A lid is wanted for a small motor housing under a propeller. Take the propeller's axis and the housing's top rim as zero.

The rim follows two circles: radius 7.2 mm on the axis, and radius 5.7 mm centred 7.3 mm inboard. An 8 mm motor stands 6.95 mm inboard with its top 1.0 mm below the rim. It is only pressed in, and must not creep up out of its gears. Its leads leave 1.6 mm either side of its axis. It needs air: it loses 1.6 W in hovering flight.

A collar 3.8 mm across turns on the propeller's axis and passes through the lid. Blades sweep 4 mm above the rim within 10 mm of the axis. The housing's wall can be recessed and pierced to suit your fixing, down to 6 mm below the rim. Assembly should be one push, without tools or loose parts. We build 400,000 of these a year.

One push and no loose parts means snaps, so the lid is an ABS moulding with three hooked tabs: two at 64° either side of the outboard direction and one at the motor's end.

Each tab is 4 mm wide and 1 mm thick, and hooks 4.4 mm below the rim. The hook springs out about 0.3 mm on the way in, a strain of 1.5 × 1 × 0.3 / 4.4² = 2.3 %, which ABS stands for a few fittings. Small windows in the top, over the hooks, let the mould form the catching faces without slides.

Two pegs reach down to 0.3 mm above the motor's rim, clear of its leads, and stop it from rising further. The plate is 1 mm thick, with a 4.4 mm hole that clears the collar by 0.3 mm all round. A hollow boss over the motor has a 2.8 mm hole for warm air. Its top is 3.5 mm above the rim, below the blades.

CAD program (CadQuery, mm):

```python
"""Pod cap: the housing's lid. The propeller's axis is z and x points outboard; the housing's rim, zero in the brief, is at z = 36.3 (POD_TOP)."""

import math
import cadquery as cq

DRAFT = 1.0
SHUT_OFF = 3
MODULE = 0.3
PINION_TEETH = 14
GEAR_TEETH = 32
CENTRES = MODULE * (PINION_TEETH + GEAR_TEETH) / 2 + 0.05  # from the propeller's axis to the motor's; opened by 0.05 for the scatter of mouldings and the swelling of the nylon gear
MOTOR_L = 20
MOTOR_Z = 15.3
POD_Z = 23
POD_TOP = 36.3
POD_R, POD_MOTOR_R, POD_LOBES, POD_DRAFT = 7.35, 5.8, 7.3, 0.6
CAP_T, CAP_ROUND, CAP_BOSS_R, CAP_BOSS_ROUND, CAP_BOSS_TOP, CAP_HOLE_R = 1, 0.3, 2.9, 0.5, 39.8, 1.4
CAP_PEG_R, CAP_PEG_AT, CAP_PEG_GAP = 0.54, 3.6, 0.3
TAB_ANGLE, TAB_W, TAB_T, TAB_Z = 64, 4, 1, 31.2
HOOK_W = 2.2
HOOK = 0.35
HOOK_Z = 31.9
SPACER_D = 3.8


def taper(length, draft=DRAFT):
    return abs(length) * math.tan(math.radians(draft))


def post(r, z0, z1, draft=DRAFT, at=(0, 0)):
    """A round post or core pin of radius r at z0 that narrows toward z1."""
    if draft:
        cone = cq.Solid.makeCone(r, r - taper(z1 - z0, draft), z1 - z0, cq.Vector(*at, z0), cq.Vector(0, 0, 1))
        return cq.Workplane(obj=cone)
    return cq.Workplane("XY", origin=(*at, z0)).circle(r).extrude(z1 - z0)


def tab_places():
    """The cap's three tabs: the frame of each, on its lobe's axis with x toward the tab, and the lid's radius there: the housing's at its rim, and 0.25 more at the motor's end."""
    less = taper(POD_TOP - POD_Z, POD_DRAFT)
    return [
        (cq.Location(cq.Vector(0, 0, 0), cq.Vector(0, 0, 1), TAB_ANGLE), POD_R - less),
        (cq.Location(cq.Vector(0, 0, 0), cq.Vector(0, 0, 1), -TAB_ANGLE), POD_R - less),
        (cq.Location(cq.Vector(-POD_LOBES, 0, 0), cq.Vector(0, 0, 1), 180), POD_MOTOR_R - less + 0.25),
    ]


def band(profile, width, draft=0.0):
    """A strip of a ring about z, on the +x side; profile: (radius, z) corners. With draft it narrows downward."""
    top, bottom = max(z for _, z in profile), min(z for _, z in profile)
    block = (
        cq.Workplane(cq.Plane((6, 0, top + 0.01), (1, 0, 0), (0, 0, -1)))
        .rect(12, width)
        .extrude(top - bottom + 0.02, taper=draft)
    )
    return cq.Workplane("XZ").polyline(profile).close().revolve(360, (0, 0, 0), (0, 1, 0)).intersect(block)


def cap_windows():
    """The openings over the hooks, through which the mould forms their catching faces."""
    top = POD_TOP + 2
    lean = taper(top - HOOK_Z, SHUT_OFF)
    return [
        band(
            [(r - TAB_T - 0.75, HOOK_Z), (r - TAB_T, HOOK_Z), (r - TAB_T + 0.04, top), (r - TAB_T - 0.75 - lean, top)],
            HOOK_W + 2 * lean,
            SHUT_OFF,
        ).val().moved(place)
        for place, r in tab_places()
    ]


def button(r, z0, z1, draft, at=(0, 0), edge=CAP_ROUND):
    """A post with a rounded top edge."""
    return post(r, z0, z1, draft, at).edges(">Z").fillet(edge)


top, motor = POD_TOP + CAP_T, (-POD_LOBES, 0)
cap = (
    button(tab_places()[0][1], POD_TOP, top, 0)
    .union(button(tab_places()[2][1], POD_TOP, top, 0, motor))
    .union(button(CAP_BOSS_R, top, CAP_BOSS_TOP, DRAFT, motor, CAP_BOSS_ROUND))
    .cut(post(CAP_BOSS_R - CAP_T, POD_TOP, CAP_BOSS_TOP - CAP_T, DRAFT, motor))
    .cut(post(CAP_HOLE_R, top, CAP_BOSS_TOP, 0, motor))
    .cut(post(SPACER_D / 2 + 0.3, POD_TOP, top, 0))
)
for hand in (1, -1):
    cap = cap.union(post(CAP_PEG_R, POD_TOP, MOTOR_Z + MOTOR_L + CAP_PEG_GAP, 0, (-CENTRES, hand * CAP_PEG_AT)))  # over the can's rim: the motor cannot rise out of mesh
for place, r in tab_places():
    inner = r - TAB_T
    tab = band([(inner + 0.04, TAB_Z), (r - 0.04, TAB_Z), (r, POD_TOP), (inner, POD_TOP)], TAB_W, DRAFT)
    hook = band(
        [(inner + 0.05, TAB_Z + 0.1), (inner + 0.3, TAB_Z + 0.1), (inner + 0.3, HOOK_Z), (inner - HOOK, HOOK_Z), (inner - HOOK, HOOK_Z - 0.12)],
        HOOK_W - 0.2,
    )
    cap = cap.union(tab.val().moved(place)).union(hook.val().moved(place))
for window in cap_windows():
    cap = cap.cut(window)

result = cap
```
